Pivot pin for the hip of a walking robot; 24 are needed a year.

- It spans two side plates, each 7.94 mm thick, with 58.46 mm between their inner faces.
- Taking the far plate's inner face as datum: that plate has an M6 thread right through. The near plate has an 8 mm bore, opening into a recess 13 mm across and 4.2 mm deep in its outer face.
- Links on plastic bushes of 8 mm bore, or the 16 mm wide tang of an air cylinder, turn on it.
- Worst load: 295 N from the tang, midway between the plates.
- It goes in from the near side only. It must not clamp the plates together, and nothing may stand out of either plate.
- It has to stay tight while the joint rocks.

With access from one side and no squeeze allowed on the plates, this becomes a shoulder pin. The 62.4 mm shank seats on the far plate's inner face, and the head stays 0.2 mm clear of its recess floor. The M6 end is 7.64 mm long, 0.3 mm short of the plate's outside.

I turn it from 42CrMo4 and blacken it. The shank is 7.97 mm, to run in 8 mm bushes. With 295 N spread over the tang in a 60 mm span, bending is about 3.8 N m, or 77 MPa.

The weakest section is the 4.5 mm relief behind the shoulder. Tightened to 3 N m, the thread pulls with about 2.5 kN, which is 157 MPa there. That preload holds the shoulder by friction against the 148 N side load. So short a thread hardly stretches and can work loose as the joint rocks, so it goes in with medium thread lock. The head is 12.5 mm across and 4 mm high, with a 5 mm socket.

The model, in CadQuery:

```python
"""Hip pin."""

import math

import cadquery as cq

LEAD_IN = 0.4
LINK_T = 9.53
LINK_IN = 18.6
PIN_D = 7.97
PIN_THREAD = 6
PIN_RELIEF = (4.5, 1.5)
PIN_HEAD = (12.5, 4)
PIN_KEY = (5, 3.5)
BUSH_FLANGE = 1
END_PLAY = 0.1
CHEEK_T, CHEEK_IN = 7.94, LINK_IN + LINK_T + BUSH_FLANGE + END_PLAY


def turned(outline):
    """A piece turned about z from its (radius, z) outline."""
    return cq.Workplane("XZ").polyline(outline).close().revolve(360, (0, 0, 0), (0, 1, 0))


HIP_PIN = (2 * CHEEK_IN + CHEEK_T - PIN_HEAD[1], CHEEK_T - 0.3)  # shank, threaded end; the shoulder seats, and the head stays clear of its counterbore's floor


def pin(shank, end):
    """A shoulder pin with a low socket head; the shoulder lies on z = 0."""
    r, t, top = PIN_D / 2, PIN_THREAD / 2, shank + PIN_HEAD[1]
    piece = turned([(0, -end), (t - 0.6, -end), (t, 0.6 - end), (t, -PIN_RELIEF[1]), (PIN_RELIEF[0] / 2, -PIN_RELIEF[1]), (PIN_RELIEF[0] / 2, 0), (r - 0.3, 0), (r, 0.3), (r, shank),
                    (PIN_HEAD[0] / 2, shank), (PIN_HEAD[0] / 2, top - LEAD_IN), (PIN_HEAD[0] / 2 - LEAD_IN, top), (0, top)])
    head = cq.Workplane("XY", origin=(0, 0, top))
    socket = head.polygon(6, PIN_KEY[0] / math.cos(math.pi / 6)).extrude(-PIN_KEY[1])
    chip_room = (
        cq.Workplane("XY", origin=(0, 0, top))
        .circle(PIN_KEY[0] / 2 - 0.05)
        .extrude(-(PIN_KEY[1] + 1))  # chip room for the broach
    )
    return piece.cut(socket).cut(chip_room)


result = pin(*HIP_PIN)
```
